A laboratory vacuum pump of 26 kg is carried by one handle on top of its housing. Take the rear seat's screw centre as datum.

- Two flat seats with M6 threads 10 mm deep: one at the datum, one 212 mm ahead and 22 mm higher.
- The handle must bear 780 N upward, about three times the pump's weight, acting 142 mm ahead of the datum.
- Straight below the grip the housing lies at least 13.5 mm under the datum, as far as 170 mm ahead; fins 40 mm to each side rise 15 mm above the datum. A whole hand must fit between.
- No sharp edge or open pocket where the fingers bear.
- Nothing higher than 64 mm above the datum, where the pump reaches its height limit of 300 mm.
- Screws must be reached with a hex key once the handle is in place.
- Indoor use at 5 to 40 °C; 3,000 a year.

Two feet and a bridge between them follow from the seats, one 22 mm higher than the other. At 3,000 a year the handle is die-cast in A380.

The load hangs nearer the front screw, which takes 780 × 142/212 = 522 N. On an M6 stress area of 20.1 mm² that is 26 MPa. Each foot is 6 mm thick under the screw head, and the pockets above the heads open toward the ends so that a key gets in.

The underside of the grip stays about 56 mm above the barrel and 28 mm above the fins beside it, which leaves room for a hand. A solid bar some 20 mm deep would be a thick lump to cast, so the grip is cored from one side by a row of pockets with ribs between them. It stays closed below, where the fingers bear, and its lower edges are rounded to 4 mm. The rear leg is cored from below to walls of about 3 mm. The sides lean in by 1° for draft.

The top of the grip stands just under 64 mm above the datum, inside the height limit. A grip 4 mm higher would give the hand more room, but it would stand 68 mm above the datum and make the pump 304 mm high.

CAD program (CadQuery, mm):

```python
"""Handle. x runs forward from the back of the pump and z up from its shaft; the datum, the rear seat's screw centre, lies at x = 48, z = 84."""

import cadquery as cq

HANDLE_SEATS = ((48, 84), (260, 106))  # x, z
HANDLE_W, HANDLE_WALL, HANDLE_FOOT, GRIP_R = 24, 3, 6, 4
GRIP_POCKETS, GRIP_POCKET_L = [86 + 25.5 * k for k in range(7)], 23
HANDLE_BACK = [(32, 84), (68, 148), (218, 147), (268, 126), (269, 106)]  # at most 64 above the datum
HANDLE_GRIP = [(251, 106), (250, 115), (214, 131), (165, 126), (78, 136), (76, 84)]
HANDLE_RADII = (18, 20, 8, 10, 30, 150, 25)


def pad(z, at, size, radius, height, taper=0):
    """A block with round corners that rises from the plane."""
    outline = cq.Sketch().rect(*size).vertices().fillet(radius).reset()
    return cq.Workplane("XY", origin=(*at, z)).placeSketch(outline).extrude(height, taper=taper)


def handle_side(y):
    """The outline of the handle, in the XZ plane at y."""
    points = [cq.Vector(x, y, z) for x, z in (HANDLE_BACK + HANDLE_GRIP)[::-1]]
    side = cq.Face.makeFromWires(cq.Wire.makePolygon(points, close=True))
    for (x, z), r in zip(HANDLE_BACK[1:-1] + HANDLE_GRIP[1:-1], HANDLE_RADII):
        corner = cq.Vector(x, y, z)
        nearest = min(side.Vertices(), key=lambda v: (v.Center() - corner).Length)
        side = side.fillet2D(r, [nearest])
    return side.outerWire()


def handle_hollow(wall):
    """The rear leg is cored from below"""
    x, z = HANDLE_BACK[1]
    hollow = pad(HANDLE_SEATS[0][1], (64.75, 0), (22.5 - 2 * wall, HANDLE_W - 2 * wall), 2.5, 70, 1.2)
    for normal, skin in (((-64, 0, 36), 0.5), ((-1, 0, 1.7), 3.5)):
        plane = cq.Plane(origin=(x, 0, z), xDir=(0, 1, 0), normal=normal)
        hollow = hollow.cut(cq.Workplane(plane).workplane(offset=-wall - skin).rect(400, 400).extrude(200))
    return hollow


def on_rim(e):
    return abs(e.Center().y) > 5 and e.BoundingBox().zlen > 0.1


def on_grip(e):
    c = e.Center()
    return on_rim(e) and 70 < c.x < 255 and c.z < 133


def on_back(e):
    c = e.Center()
    return on_rim(e) and (c.x < 70 or c.x > 262 or c.z > 135.5)


part = cq.Workplane("XZ").add(handle_side(HANDLE_W)).toPending().extrude(2 * HANDLE_W)
part = part.intersect(pad(HANDLE_SEATS[0][1], (150, 0), (300, HANDLE_W), 3, 75, 1))
part = part.edges().filter(on_grip).fillet(GRIP_R)
part = part.edges().filter(on_back).fillet(2)
part = part.cut(handle_hollow(HANDLE_WALL))

# the grip is cored from the far side, and is closed where the fingers bear
core = cq.Face.makeFromWires(handle_side(HANDLE_W / 2).offset2D(-GRIP_R - 0.3)[0])
for x in GRIP_POCKETS:
    window = cq.Workplane("XZ", origin=(x, HANDLE_W / 2, HANDLE_GRIP[2][1])).rect(GRIP_POCKET_L, 40).val()
    outline = core.intersect(cq.Face.makeFromWires(window)).Faces()[0].outerWire()
    outline = outline.offset2D(-1.5)[0].offset2D(1.5)[0]
    part = part.cut(cq.Workplane("XZ").add(outline).toPending().extrude(HANDLE_W - GRIP_R, taper=2))

for (x, z), way in zip(HANDLE_SEATS, (-1, 1)):  # screw pockets, open to the ends
    part = part.cut(pad(z + HANDLE_FOOT, (x + way * 9.5, 0), (30, 12), 4, 65, -1))
    part = part.cut(cq.Workplane("XY", origin=(x, 0, z)).circle(6.6 / 2).extrude(HANDLE_FOOT, taper=-3))

result = part
```
